Design the shelf on which a robot's battery drawer slides. It sits in a welded steel bay, open to the rear. Distances run backward from the bay's front wall.

The side walls are 172 mm apart, and a rear cross-beam stands at 410 mm. The drawer is a flat plate, 170 mm wide and 4 mm thick. With its battery it weighs about 8.5 kg. Two M5 thumb screws hold it down, 388 mm back and 62 mm either side of the middle; they reach 4 mm below the drawer.

Under the shelf lies an electronics tray, 148 mm wide. To come out it is first drawn back until its rear edge is at 377 mm, and then lifted straight up through your part. This has to work with the shelf in place for good.

Quantity: 100 a year.

A full shelf would trap the tray, so the ledge is a U that is open toward the front wall. It is laser-cut from 4 mm S235 and welded to both sides, the front wall and the rear beam.

The legs are 10 mm wide. That leaves an opening of 152 mm, so the 148 mm tray rises with 2 mm a side, and the drawer still rests on 9 mm along each edge. Each leg is welded along the side wall, so it has hardly any overhang to bend under 8.5 kg.

The opening ends at 379 mm, 2 mm behind the drawn-back tray. From there to the beam a strip 31 mm wide joins the legs and takes the two M5 threads. The 4 mm plate gives them five turns, enough for thumb screws that only keep the drawer from sliding and lifting. The strip's inner corners have a 3 mm radius.

The model, in OpenSCAD:

```openscad
/*
Drawer ledge. The drawer slides on it, and the tray lifts out between its legs.

x runs backward, with the bay's front wall at x = -77; the ledge's top is at z = 123.
*/

$fn = 96;

eps = 0.01;
SIDES = [-1, 1];

PANEL_X = 342;
SILL_Z = 125;
PLATE = 4;
FRAME_Y = 86;
FRAME_FRONT = -195;
BULKHEAD_T = 3;
BULKHEAD_XS = [FRAME_FRONT + 3, -80];
BEAM_X = PANEL_X - 9;
BAY_X = BULKHEAD_XS[1] + BULKHEAD_T;
TONGUE_Y = 62;
DRAWER_Z = SILL_Z - 2;
DRAWER_BACK = 320;
LEDGE_Y = 76;
LEDGE_BACK = 302;
LEDGE_R = 3;
DRAWER_SCREWS = [for (side = SIDES) [DRAWER_BACK - 9, side * TONGUE_Y]];

// The plate's outline, open to the front between its legs.
module ledge_outline() {
    front = BAY_X - 2 * LEDGE_R;  // the opening's front corners round off clear of the plate
    difference() {
        translate([BAY_X, -FRAME_Y])
            square([BEAM_X - BAY_X, 2 * FRAME_Y]);
        offset(r = LEDGE_R) offset(delta = -LEDGE_R)
            translate([front, -LEDGE_Y])
                square([LEDGE_BACK - front, 2 * LEDGE_Y]);
    }
}

// Threads at their major diameter, down from z = 0.
module tapped(m, depth) {
    translate([0, 0, -depth - eps])
        cylinder(d = m, h = depth + 2 * eps);
}

difference() {
    translate([0, 0, DRAWER_Z - PLATE])
        linear_extrude(PLATE)
            ledge_outline();
    for (spot = DRAWER_SCREWS)
        translate([spot[0], spot[1], DRAWER_Z])
            tapped(5, PLATE);
}
```
